Between the armature and the fixed plate of a holding brake runs a disc that carries two bonded friction linings, each 74 mm outside, 55.3 inside and 1.5 thick. We need the carrier of these linings, 12,000 a year. Zero is the armature's face when braking; the fixed plate's face is at 6 mm, and the plate is 3.8 thick with a 56.5 mm hole. Three 8 mm posts stand round the disc on an 85 mm circle. Torque of 15.6 Nm goes to a hub whose 18 teeth reach from 1 to 10 mm, 44 mm at the root and 49 at the tip, 5.4 mm wide at the root with flanks at 30 degrees. The disc must slide on it freely, and the hub enters it blind from the 10 mm side.

Two linings of 1.5 mm leave a 3 mm web in the 6 mm space. That is too short for the teeth, so a 55 mm boss runs on from 0.5 to 9 mm, through the fixed plate's hole with 0.75 mm to spare. It stands 0.5 mm back from the armature, so only the lining touches.

A web, a boss and a toothed bore press well in one stroke, so the carrier is sintered steel and the teeth stay as sintered. They get 0.12 mm of play on each flank and 0.15 over the tips. The disc then slides, and rocks by about 0.6 degrees.

The last 1 mm of the bore opens by 0.6 mm on flanks and tips to catch the hub. The web's 74 mm matches the linings and clears the posts by 1.5 mm. Outside the tooth spaces 2.8 mm of boss remains.

The part in build123d (millimetres):

```python
"""Friction disc. The steel carrier of the linings; z = 0 lies on the armature."""

import math
from build123d import *

def polar(radius, angle):
    return radius * math.cos(math.radians(angle)), radius * math.sin(math.radians(angle))


def slope(length, angle):
    return length * math.tan(math.radians(angle))


DISC_T = 6
DISC_D = 74
LINING_T = 1.5
DISC_BOSS_D, DISC_STEP, DISC_BOSS_Z = 55, 0.5, 9
SPLINE_TEETH, SPLINE_ROOT, SPLINE_TIP, SPLINE_FOOT, SPLINE_FLANK = 18, 44, 49, 5.4, 30
SPLINE_PLAY = (0.12, 0.15)      # on each flank and over the tips, both as sintered: with the armature's play the braked shaft rocks 0.7 degrees
DISC_MOUTH = (1, 0.6, 0.6)
PUNCH_LAND = 0.15


def outline(corners, plane=Plane.XY):
    """A closed outline through corners (u, v) or (u, v, radius)."""
    with BuildSketch() as sketch:
        Polygon(*[c[:2] for c in corners], align=None)
        for u, v, radius in (c for c in corners if len(c) == 3):
            fillet(sketch.vertices().sort_by_distance((u, v, 0))[0], radius)
    return plane * sketch.sketch


def section(corners):
    """Half a section (r, z), to be revolved about Z."""
    return outline(corners, Plane.XZ)


def turned_by(point, angle):
    return polar(math.hypot(*point[:2]), math.degrees(math.atan2(point[1], point[0])) + angle) + tuple(point[2:])


def repeated(half, count):
    """The corners of an outline, from the upper half of its tooth on +X, listed from the outside in."""
    tooth = [(x, -y) for x, y in half[::-1]] + half
    return [turned_by(p, 360 * k / count) for k in range(count) for p in tooth]


def spline_profile(flank=0.0, radial=0.0, z=0):
    """The hub's teeth, grown on each flank and over roots and tips."""
    half = [(r / 2 + radial, SPLINE_FOOT / 2 + flank - slope((r - SPLINE_ROOT) / 2 + radial, SPLINE_FLANK)) for r in (SPLINE_TIP, SPLINE_ROOT)]
    return outline(repeated(half, SPLINE_TEETH), Plane.XY.offset(z))


def disc_mouth():
    """The chamfer that leads the hub's teeth in."""
    long, *wider = DISC_MOUTH
    with BuildPart() as mouth:
        loft([spline_profile(*[play + PUNCH_LAND for play in SPLINE_PLAY], DISC_BOSS_Z - long),
              spline_profile(*[play + more for play, more in zip(SPLINE_PLAY, wider)], DISC_BOSS_Z)], ruled=True)
    return mouth.part


r, boss, web = DISC_D / 2, DISC_BOSS_D / 2, (LINING_T, DISC_T - LINING_T)
with BuildPart() as disc:
    revolve(section([(0, DISC_STEP), (boss, DISC_STEP), (boss, web[0]), (r, web[0]), (r, web[1]), (boss, web[1]), (boss, DISC_BOSS_Z), (0, DISC_BOSS_Z)]), Axis.Z)
    extrude(spline_profile(*SPLINE_PLAY), amount=DISC_BOSS_Z, mode=Mode.SUBTRACT)
    add(disc_mouth(), mode=Mode.SUBTRACT)

result = disc.part
```
